In each of a pump's five stages a fixed diffuser collects the water that the impeller throws out and leads it back to the shaft, where the next impeller takes it. Heights are from the stage's motor-side face.

- Stage body: 124 mm bore, roof at 21 mm. The diffuser is held between roof and face, and a 2.8 mm notch, 1.5 mm high, at the bore keeps it from turning.
- Impeller: 108 mm across, its back at 11 mm, its hub 18 mm across. Seen from the suction side it turns anticlockwise. The stages may lie 1.1 mm off the shaft.
- Next impeller: its neck, 40 mm across with a 36 mm eye, reaches up to 0.7 mm.

With the outlet shut a stage makes 11.8 m of head, which pushes the diffuser toward its impeller. They must not touch. Flow is 60 L/min of clean, cold water. The moulding shop can't supply glass-filled PPE. We need 100,000 a year.

A disc 113 mm across separates outward flow from inward flow. Water passes its rim through a gap of about 5.5 mm. Seven guide vanes in that gap start 1.5 mm outside the impeller and lean with its rotation. A start at 1 mm would be too close: the draft makes it 1.05 mm at the impeller's back, so a stage that lies 1.1 mm off the shaft would let them touch, by 0.05 mm. The vanes' centre line therefore starts at a radius of 56.6 mm, which leaves 0.45 mm there. Seven return vanes, 6 mm high, lead the water inward on the other side. Both sets grow straight out of the disc, so a two-part mould without slides makes it. The material is PP-GF30, because glass-filled PPE isn't to be had.

Stiffness is the hard part. At shut-off 11.8 m is 0.116 MPa, and on the disc that makes 0.116 × π × (56.5² - 10.1²) = 1.1 kN toward the impeller. The 2.5 mm disc leaves a 2.5 mm gap. Seven ribs tie the return vanes to a hub ring to limit the dishing, which I estimate at 0.85 mm, to be tested. The ribs stop at 2.7 mm, 2 mm clear of the next impeller's neck.

The 20.2 mm bore gives the turning hub 1.1 mm a side. A 2.5 mm key fits the notch.

CAD program (FreeCAD, mm):

```python
"""Diffuser. Guide vanes round the impeller on the front, return vanes on the back.
Ribs tie these to a hub, so that the stage's pressure doesn't dish the disc into the impeller."""

import math
import FreeCAD as App
import Part
from FreeCAD import Vector

STAGE_L = 25
STAGE_ROOF = 4
HUB_R = 9
FLOAT = 1.1
RETURN_H = 6


def turned(*corners):
    """Revolves a half section of (r, z) corners."""
    points = [Vector(r, 0, z) for r, z in corners]
    face = Part.Face(Part.makePolygon(points + points[:1]))
    return face.revolve(Vector(0, 0, 0), Vector(0, 0, 1), 360)


def prism(sketch, z0, z1, draft):
    """A solid from z0 to z1, narrowing by the draft. The sketch gives its outline for an inset."""
    inset = abs(z1 - z0) * math.tan(math.radians(draft))
    base = sketch(0).translated(Vector(0, 0, z0))
    tip = sketch(inset).translated(Vector(0, 0, z1))
    return Part.makeLoft([base, tip], True, True)


def rounded(length, width, radius=0.0, inset=0.0):
    """A rectangle with round corners."""
    x, y = length / 2 - inset, width / 2 - inset
    signs = [(1, 1), (-1, 1), (-1, -1), (1, -1)]
    if not radius:
        points = [Vector(i * x, j * y, 0) for i, j in signs]
        return Part.makePolygon(points + points[:1])
    r = radius - inset
    corners = []
    for k, (i, j) in enumerate(signs):
        centre = Vector(i * (x - r), j * (y - r), 0)
        corners.append([centre + polar(r, 90 * k + a) for a in (0, 45, 90)])
    edges = []
    for k in range(4):
        edges.append(Part.Arc(*corners[k]).toShape())
        edges.append(Part.makeLine(corners[k][2], corners[(k + 1) % 4][0]))
    return Part.Wire(edges)


def polar(r, degrees):
    return Vector(r * math.cos(math.radians(degrees)), r * math.sin(math.radians(degrees)), 0)


def vane(thickness, *spots, inset=0.0):
    """A curved blade through three (r, degrees) spots."""
    start, middle, end = [polar(*s) for s in spots]
    centre = Part.Arc(start, middle, end).toShape().Curve.Center
    half = thickness / 2 - inset
    axis = (start - centre).cross(end - centre).normalize()

    def across(p, distance):
        return p + (p - centre).normalize() * distance

    def along(p, distance):
        return p + axis.cross(p - centre).normalize() * distance

    arcs = [
        (across(start, half), across(middle, half), across(end, half)),
        (across(end, half), along(end, half), across(end, -half)),
        (across(end, -half), across(middle, -half), across(start, -half)),
        (across(start, -half), along(start, -half), across(start, half)),
    ]
    return Part.Wire([Part.Arc(*points).toShape() for points in arcs])


bore, vanes, inner_end = HUB_R + FLOAT, 7, 88

# Disc and hub
disc_r, disc_top = 113 / 2, RETURN_H + 2.5
diffuser = turned(
    (bore, disc_top),
    (bore, RETURN_H),
    (bore + 0.1, 1.5),
    (bore + 2.3, 1.5),
    (bore + 3.5, RETURN_H),
    (disc_r, RETURN_H),
    (disc_r - 2.5 * math.tan(math.radians(1)), disc_top),
)

guide_vane = prism(
    lambda inset: vane(2.2, (56.6, 0), (57.7, 17), (60.45, 34), inset=inset),
    RETURN_H, STAGE_L - STAGE_ROOF, 0.6)
return_vane = prism(
    lambda inset: vane(2.2, (54, 40), (40, 72), (22.5, inner_end), inset=inset),
    RETURN_H, 0, 1)
rib = prism(lambda inset: rounded(13, 3, 1, inset=inset), RETURN_H, 2.7, 1)
rib = rib.translated(Vector(17.5, 0, 0)).rotated(Vector(0, 0, 0), Vector(0, 0, 1), inner_end)

parts = []
for k in range(vanes):
    for shape in (guide_vane, return_vane, rib):
        parts.append(shape.rotated(Vector(0, 0, 0), Vector(0, 0, 1), k * 360 / vanes))

key = prism(lambda inset: rounded(10, 2.5, inset=inset), RETURN_H, 0, 0.6)
parts.append(key.translated(Vector(-56.6, 0, 0)))

result = diffuser.multiFuse(parts).removeSplitter()
Part.show(result)
```
